The steering handle of a stone lifter turns on this bush, whose screw must be fully tight while the handle stays free. The handle's steel bracket is 10 mm thick with a 16 mm bore; an M10 screw, tightened to 30 N·m, passes through the bush and holds it between a flat steel plate and a washer of 25 mm diameter. A locked handle pushed with 200 N loads the bracket's bore with about 3.9 kN and also tries to tilt it. The place is dusty, wet and seldom greased, and 300 bushes are used a year.

The screw has to clamp something other than the bracket, so the bush is made longer than the bracket is thick. A 1 mm flange, the 10 mm bracket and 0.3 mm of side play add up to 11.3 mm. The screw grips the bush end to end and the bracket turns between flange and washer.

Phosphor bronze runs on steel with little grease and does not rust. The bearing pressure is 3,900 / (16 × 10) = 24 MPa on average. The bore's edges take the tilt: its 0.05 mm of play over 10 mm is used up at 0.3°, while flange and washer would stop the bracket only at 0.7°. The lock's pin pushes up to 9.5 mm beside the middle of the bracket's thickness, which makes 37 N·m and adds 6 × 37,000 / (16 × 10²) = 139 MPa at the edges. Hard-drawn bronze and the bracket's S235 steel stand these 163 MPa, and a locked handle doesn't turn under them. The outside is 15.95 mm, 0.05 mm under the bore, to keep play at the handle small.

The bore is 10.2 mm, which leaves a 2.9 mm wall. At 30 N·m the screw pulls about 15 kN, and over the wall's 118 mm² that is 127 MPa. The flange is 24 mm across, so the bracket rubs on bronze and not on the plate. It is turned from bar in one chucking.

The model, in OpenSCAD:

```openscad
// Pivot bush. Clamped to the frame by its screw at 30 Nm; the bracket turns on it.

$fn = 96;

BRACKET_T = 10;
BUSH_D = 16;
BUSH_PLAY = 0.05;  // the bracket's bore takes the tilt before flange and washer do
BUSH_BORE = 10.2;
BUSH_RIM = 24;
BUSH_FLANGE = 1;
SIDE_PLAY = 0.3;
BUSH_L = BUSH_FLANGE + BRACKET_T + SIDE_PLAY;

eps = 0.01;

difference() {
    union() {
        cylinder(d = BUSH_RIM, h = BUSH_FLANGE);
        cylinder(d = BUSH_D - BUSH_PLAY, h = BUSH_L);
    }
    translate([0, 0, -eps])
        cylinder(d = BUSH_BORE, h = BUSH_L + 2 * eps);
}
```
